- Covers one side of the drive inside a robot's wrist, so that fingers and sleeves don't meet screws and edges. Two lie opposite each other on each wrist.
- Datum: drive axis y at the origin, z outward through the cover.
- The drive is 62 mm across from y = 4 to 30, and 43 mm behind the flat that is told next.
- It fixes to a metal flat at z = 28, only 10 mm wide, from y = -6 to 4, and from x = -14.5 to 14.5, with M3 threads at x = ±8, y = -1.5.
- The hand's sleeve swings ±88° round it about y. Its hollow has a radius of 36.5 mm in the middle and 36 at the ends, and runs from y = -31 to 31.
- Below z = 14 the sides must stay free for the wrist's pivots.
- Light knocks, indoors; 1,200 a year.

Between a drive of 31 mm radius and a sleeve at 36.5 there is room for a thin shell only. I give it an outer radius of 34 and a 2 mm wall, which leaves 1 mm to the drive and 2 to 2.5 outside. The metal flat's corners lie 31.5 mm from the axis, just under 0.5 mm from the shell. The tightest place is beside the screw wells: they are 10.4 mm wide at the foot, so from y = -1.5 they reach y = 3.7, and as they widen upward just under 0.3 mm is left to the drive's rim at y = 4. At neither place does anything move against the cover. A round barrel keeps the gap to the sleeve through the whole swing. Its length is 60 mm.

PC-ABS takes knocks, and four per robot justify a mould. The shell stops at z = 15, clear of the pivots. That also helps the tool: a half cylinder would have upright edges, but here the wall still leans 26° from the pull, so it releases without added draft.

Two sunk wells stand on the metal flat and carry M3 button heads. Their floors are 2.5 mm thick, so the heads end at z = 32.2, below the skin, and the sleeve passes over them. A shallow line round the barrel at y = 8 is decoration.

CAD program (build123d, mm):

```python
"""Cross cover."""

import math
from dataclasses import dataclass
from functools import cache
from build123d import *

X, Y, Z = Vector(1, 0, 0), Vector(0, 1, 0), Vector(0, 0, 1)
BOTH = (1, -1)
SIDES = {"left": 1, "right": -1}
CORNERS = {"front left": (1, 1), "front right": (1, -1), "rear left": (-1, 1), "rear right": (-1, -1)}
WHEEL_X, WHEEL_Y, WHEEL_R = 230, 218, 70
ANKLE_X, ANKLE_Z = 100, 180
SHANK, THIGH, WAIST = 360, 380, 140
SHOULDER_Y, SHOULDER_Z = 245, 317
UPPER_ARM, ELBOW_OFFSET, FOREARM, FLANGE = 275, 18, 305, 100
SWING_Z, CRANK = 109, 20  # the wrist swing drive above the wrist, and its crank
NECK_X = -15
NECK_YAW_Z = 430
NECK_ROLL = 50
NECK_PITCH = 50
KNUCKLES = {"index": (29, -107), "middle": (10, -110), "ring": (-10, -108), "little": (-29, -105)}  # toward the thumb, z
THUMB_ROOT = (-10, 27, -48)
THUMB_LINK = 24
STEER_POSE = 55
LEG_POSE = (-13, 12, 0)
NECK_POSE = (50, 0, 0)
ARM_POSE = {"left": (-2, 8, 0, -7, 90, 0, 8), "right": (-49, 2, 10, -34, -100, 0, 8)}
HAND_POSE = {"left": (25, 12, 8, 10, 12, 14), "right": (10, 8, 32, 8, 16, 22)}  # thumb swing, thumb, four fingers
WALL = 2.5
SEAM = 0.3
BOND = 0.1
LAP = 2
LAP_PLAY = 0.2
WRIST_BAND = (34, 30)


def polar(radius, degrees):
    return radius * math.cos(math.radians(degrees)), radius * math.sin(math.radians(degrees))


def mirrored(*spots):
    """Each spot on both sides."""
    return [(k * u, v) for u, v in spots for k in BOTH]


CLEAR = {2: 2.4, 2.5: 2.9, 3: 3.4, 4: 4.5, 5: 5.5, 6: 6.6, 8: 9, 10: 11}
BUTTON_HEAD = {3: (5.7, 1.65), 4: (7.6, 2.2), 5: (9.5, 2.75)}  # ISO 7380
BOSS_PILOT = 3.5
CROSS_FLAT = 28
CROSS_SCREWS = mirrored((8, -1.5))
PHALANGES = {"finger": (("Finger", 36, 9, 0, 1), ("Finger middle", 24, 8.8, 0, 1), ("Finger tip", 20, 8.5, 0, 0.7)),
             "thumb": (("Thumb", 46, 11, 40, 1), ("Thumb middle", 28, 9.8, 25, 0.8), ("Thumb tip", 22, 8.6, 15, 0.5))}


def outline(*corners):
    """A polygon of (u, v) or (u, v, corner radius)."""
    turn = sum(a[0] * b[1] - a[1] * b[0] for a, b in zip(corners, corners[1:] + corners[:1]))
    with BuildSketch() as sketch:
        Polygon(*[c[:2] for c in corners][::1 if turn > 0 else -1], align=None)
        for corner in corners:
            if len(corner) > 2:
                fillet(sketch.vertices().sort_by_distance(corner[:2])[0], corner[2])
    return sketch.sketch


def panel(u0, u1, v0, v1, radius=0):
    return outline(*[(u, v, radius) if radius else (u, v) for u, v in ((u0, v0), (u1, v0), (u1, v1), (u0, v1))])


def disc(d, u=0, v=0):
    with BuildSketch() as sketch:
        with Locations((u, v)):
            Circle(d / 2)
    return sketch.sketch


def slot(a, b, width):
    with BuildSketch() as sketch:
        SlotCenterPoint((Vector(a) + Vector(b)) / 2, b, width)
    return sketch.sketch


def square_to(axis, at):
    """The sketch plane across an axis. Its coordinates are (y, z) across X, (x, z) across Y and (x, y) across Z."""
    return Plane.YZ.offset(at) if axis == X else Plane.XZ.offset(-at) if axis == Y else Plane.XY.offset(at)


def prism(sketch, axis, start, end):
    return Solid.extrude(square_to(axis, start) * sketch.face(), axis * (end - start))


def tapered(axis, *levels):
    """A ruled body through (place on the axis, sketch)."""
    return Solid.make_loft([square_to(axis, at) * sketch.face().outer_wire() for at, sketch in levels], ruled=True)


def peg(at, way, d, length, draft=0):
    """A round body from a point along a direction; with draft it widens on the way."""
    plane = Plane(origin=at, z_dir=way)
    return Solid.make_cone(d / 2, d / 2 + length * math.tan(math.radians(draft)), length, plane) if draft else Solid.make_cylinder(d / 2, length, plane)


def in_space(axis, at, spot):
    """The point of a spot (u, v) on the sketch plane across an axis."""
    return square_to(axis, at).from_local_coords((*spot, 0))


FAR = 900
EVERYWHERE = panel(-FAR, FAR, -FAR, FAR)


class Moulding:
    """A shell between a body and its room, on the pull's side of a parting plane across an axis."""

    def __init__(self, body, room, axis, way, parting, within=None):
        self.body, self.room, self.axis, self.way, self.parting, self.pull = body, room, axis, way, parting, axis * way
        self.within = within and prism(within, axis, parting - way, parting + way * FAR)  # the outline of an inlay
        self.trims = []  # cut away toward the parting
        self.windows = []  # cut away from outside
        self.openings = []  # cut away from inside, out to the skin: the mould shuts on the wall's own slope
        self.bosses = []
        self.ribs = []
        self.root = 0  # the radius between the bosses and the wall
        self.pins = []  # blind holes from inside
        self.lip = None

    def hollow(self):
        """The room, less what stands in it."""
        if not self.root:
            return self.room.cut(*self.ribs, *self.bosses) if self.bosses else self.room
        with BuildPart() as part:
            add(self.room, clean=False)
            add(self.bosses, clean=False, mode=Mode.SUBTRACT)
            feet = Compound(part.edges(Select.NEW))
            fillet([e for e in part.edges() if feet.distance_to(e @ 0.5) < 1e-3], self.root)
            if self.ribs:
                add(self.ribs, clean=False, mode=Mode.SUBTRACT)
        return part.part

    def slab(self, start, end, over=EVERYWHERE):
        return prism(over, self.axis, self.parting + self.way * start, self.parting + self.way * end)

    def beyond(self):
        return self.slab(0, -FAR).cut(self.lip) if self.lip else self.slab(0, -FAR)

    def lap(self, skin, tongue, over=EVERYWHERE, depth=WALL / 2):
        """The inner half of one cover's wall runs on past the seam, and seats in a rebate of the other."""
        if tongue:
            self.lip = skin(depth + LAP_PLAY / 2) & self.slab(1, BOND - 2 * SEAM - LAP, over)
        else:
            self.pins.append(skin(depth - LAP_PLAY / 2) & self.slab(-1, LAP, over))

    def window(self, sketch, floor):
        self.windows.append(prism(sketch, self.axis, floor, floor + self.way * FAR))

    def wells(self, spots, foot, m=3, twin=False):
        """Sunk seats for screws that go in from outside; they stand on the frame at foot. Twins share one boss."""
        wide, feet = BUTTON_HEAD[m][0] + 1.3, [in_space(self.axis, foot, spot) for spot in spots]
        if twin:
            self.bosses.append(tapered(self.axis, (foot, slot(*spots, wide + 3.4)), (foot + self.way * 30, slot(*spots, wide + 4.4))))
        else:
            self.bosses += [peg(at, self.pull, wide + 3.4, 110, 1) for at in feet]
        for at in feet:
            self.windows += [peg(at + self.pull * WALL, self.pull, wide, 120, 1), peg(at - self.pull, self.pull, CLEAR[m], WALL + 2)]

    def posts(self, spots, foot, pilot=BOSS_PILOT):
        """Bosses for thread-forming screws that go in from inside, cored down to the wall."""
        for at in [in_space(self.axis, foot, spot) for spot in spots]:
            reach = min(d for hit, _ in self.room.find_intersection_points(Axis(at, self.pull)) if (d := (hit - at).dot(self.pull)) > 0)
            self.bosses.append(peg(at, self.pull, pilot * 2.4, reach + 20, 0.8))
            self.pins.append(peg(at - self.pull, self.pull, pilot, math.floor(reach), -0.5))

    def webs(self, z, *edges):
        """Ribs across a sleeve's throat, from each of these y out to the wall: they screen the drive behind."""
        for y in edges:
            self.ribs.append(tapered(X, *[(self.way * x, panel(y - math.copysign(x, y) / 50, 4 * y, z - half, z + half)) for x, half in ((0, 0.6), (60, 1.15))]))


def moulded(form):
    with BuildPart() as part:
        add(form.body, clean=False)
        if form.within:
            add(form.within, clean=False, mode=Mode.INTERSECT)
        for trim in (form.beyond(), *form.trims, *form.openings):
            add(trim, clean=False, mode=Mode.SUBTRACT)
        add(form.hollow(), clean=False, mode=Mode.SUBTRACT)
        if form.windows + form.pins:
            add(form.windows + form.pins, clean=False, mode=Mode.SUBTRACT)
    return part.part


def cross_cover_form():
    radius, half = WRIST_BAND
    form = Moulding(prism(disc(2 * radius), Y, -half, half), prism(disc(2 * radius - 4), Y, -half - 1, half + 1), Z, 1, 15)
    form.wells(CROSS_SCREWS, CROSS_FLAT)
    form.windows.append(prism(disc(2 * radius + 2) - disc(2 * radius - 1), Y, 7.5, 8.5))  # seam line
    return form


@cache
def make_cross_cover():
    return moulded(cross_cover_form())


@dataclass(frozen=True)
class Hinge:
    on: str
    moves: str
    at: tuple
    axis: Vector
    limits: tuple
    pose: float


AXES = {
    "ankle": Hinge("base", "shank", (ANKLE_X, 0, ANKLE_Z), Y, (-62, 0), LEG_POSE[0]),
    "knee": Hinge("shank", "thigh", (0, 0, SHANK), Y, (0, 152), LEG_POSE[1]),
    "waist pitch": Hinge("thigh", "hip", (0, 0, THIGH), Y, (-110, 90), LEG_POSE[2]),
    "waist roll": Hinge("hip", "pelvis", (0, 0, 0), X, (-25, 25), 0),
    "waist yaw": Hinge("pelvis", "torso", (0, 0, WAIST), Z, (-174, 174), 0),
    "neck yaw": Hinge("torso", "lower neck", (NECK_X, 0, NECK_YAW_Z), Z, (-90, 90), NECK_POSE[0]),
    "neck roll": Hinge("lower neck", "upper neck", (0, 0, NECK_ROLL), X, (-20, 20), NECK_POSE[1]),
    "neck pitch": Hinge("upper neck", "head", (0, 0, NECK_PITCH), Y, (-30, 30), NECK_POSE[2]),
}
for corner, (i, k) in CORNERS.items():
    AXES[f"{corner} steering"] = Hinge("base", f"{corner} fork", (i * WHEEL_X, k * WHEEL_Y, WHEEL_R), Z, (-170, 170), STEER_POSE)
    AXES[f"{corner} drive"] = Hinge(f"{corner} fork", f"{corner} wheel", (0, 0, 0), Y, (), 0)
for side, k in SIDES.items():
    arm, hand = ARM_POSE[side], HAND_POSE[side]
    AXES[f"{side} shoulder pitch"] = Hinge("torso", f"{side} shoulder", (0, k * SHOULDER_Y, SHOULDER_Z), Y, (-176, 176), arm[0])
    AXES[f"{side} shoulder roll"] = Hinge(f"{side} shoulder", f"{side} upper arm", (0, 0, 0), X, (k * 90 - 118, k * 90 + 118), arm[1])
    AXES[f"{side} arm twist"] = Hinge(f"{side} upper arm", f"{side} elbow stem", (0, 0, -UPPER_ARM), Z, (-176, 176), arm[2])
    AXES[f"{side} elbow"] = Hinge(f"{side} elbow stem", f"{side} elbow fork", (ELBOW_OFFSET, 0, 0), Y, (-143, 58), arm[3])
    AXES[f"{side} forearm twist"] = Hinge(f"{side} elbow fork", f"{side} forearm", (-ELBOW_OFFSET, 0, -FOREARM), Z, (-176, 176), arm[4])
    AXES[f"{side} wrist swing"] = Hinge(f"{side} forearm", f"{side} crank", (0, 0, SWING_Z), X, (-58, 58), arm[5])
    AXES[f"{side} crank pin"] = Hinge(f"{side} crank", f"{side} rod", (0, -CRANK, 0), X, (-58, 58), -arm[5])
    AXES[f"{side} wrist pivot"] = Hinge(f"{side} forearm", f"{side} cross", (0, 0, 0), X, (-58, 58), arm[5])
    AXES[f"{side} wrist bend"] = Hinge(f"{side} cross", f"{side} hand", (0, 0, 0), Y, (-88, 88), arm[6])
    AXES[f"{side} thumb swing"] = Hinge(f"{side} hand", f"{side} thumb root", (THUMB_ROOT[0], -k * THUMB_ROOT[1], THUMB_ROOT[2] - FLANGE), Z * -k, (0, 80), hand[0])
    AXES[f"{side} thumb bend"] = Hinge(f"{side} thumb root", f"{side} thumb", (0, -k * THUMB_LINK, 0), X * k, (0, 40), hand[1])
    for (finger, (y, z)), angle in zip(KNUCKLES.items(), hand[2:]):
        AXES[f"{side} {finger} bend"] = Hinge(f"{side} hand", f"{side} {finger} finger", (0, -k * y, z - FLANGE), Y, (0, 80), angle)
    for digit in ("thumb", *KNUCKLES):
        first, bones = AXES[f"{side} {digit} bend"], PHALANGES.get(digit, PHALANGES["finger"])
        for before, (piece, _, _, _, ratio), (_, length, _, spread, _) in zip((first.moves, f"{side} {digit} middle"), bones[1:], bones):
            link, (down, out) = f"{side} {digit} {piece.split()[1]}", polar(length, spread)
            AXES[f"{link} joint"] = Hinge(before, link, (0, -k * out, -down), first.axis, (0, first.limits[1] * ratio), first.pose * ratio)

result = make_cross_cover()
```
